A basin tap is held down by one nut on its G1/2 shank, tightened from below in the narrow space behind the bowl. The nut bears on a plastic washer, the datum: 40 mm across, with a hollow 31 mm wide on its far side, so the load must go in outside that width. The clamp is 1.5 kN. With the thickest basin, 20 mm of thread remains below the washer, and the supply connector needs 10 of them. It stays damp for years and must still undo. We use 20,000 a year.

A damp thread that must undo after years suggests brass on the brass shank. A flange wider than the hexagon would turn much of a bar into chips, so the nut is hot forged in CW617N, then faced, drilled and tapped.

The flange is 38 mm across and 2.5 mm thick. It reaches 3.5 mm past the washer's hollow all round, and so presses on solid plastic with about 4 MPa.

The hexagon is 27 mm across flats. The nut is 9 mm high, which gives five turns of thread and leaves 11 mm for the connector. With a torque factor of 0.25, the clamp needs 0.25 x 1.5 kN x 21 mm = 8 Nm, an easy pull on a spanner in a tight place.

Forging asks for a hexagon that lies along the pull, 3° of draft, 1 mm radii at the edges and 2 mm on the hexagon's corners. The flange's rim gets its 1 mm on the hexagon's side too: left sharp, it would be a square corner deep in the die, where brass fills badly and the die starts to crack. The bearing face keeps its full 38 mm.

CAD program (CadQuery, mm):

```python
"""Back nut. Its flange bears on the washer at z = 0, and z runs down from there."""

import math

import cadquery as cq

G_HALF = 20.955
NUT_AF, NUT_H, NUT_FLANGE_D, NUT_FLANGE_T, NUT_DRAFT, NUT_R = 27, 9, 38, 2.5, 3, 1


def nut_forging():
    """Flange and hexagon, with their draft and radii."""
    flange = cq.Workplane("XY").circle(NUT_FLANGE_D / 2).extrude(NUT_FLANGE_T, taper=NUT_DRAFT)
    profile = (
        cq.Sketch()
        .regularPolygon(NUT_AF / 2 / math.cos(math.pi / 6), 6, angle=30)
        .vertices()
        .fillet(2 * NUT_R)
        .reset()
    )
    hexagon = (
        cq.Workplane("XY", origin=(0, 0, NUT_FLANGE_T))
        .placeSketch(profile)
        .extrude(NUT_H - NUT_FLANGE_T, taper=NUT_DRAFT)
    )
    # the edges of the flange's face on the hexagon's side: its rim and the hexagon's foot
    reach = NUT_FLANGE_D / 2
    rim_and_foot = cq.selectors.BoxSelector(
        (-reach, -reach, NUT_FLANGE_T - 0.1),
        (reach, reach, NUT_FLANGE_T + 0.1),
        boundingbox=True,
    )
    return (
        flange.union(hexagon)
        .edges(rim_and_foot)
        .fillet(NUT_R)
        .faces(">Z")
        .edges()
        .fillet(NUT_R)
    )


result = nut_forging().faces(">Z").workplane(origin=(0, 0, 0)).hole(G_HALF)
```
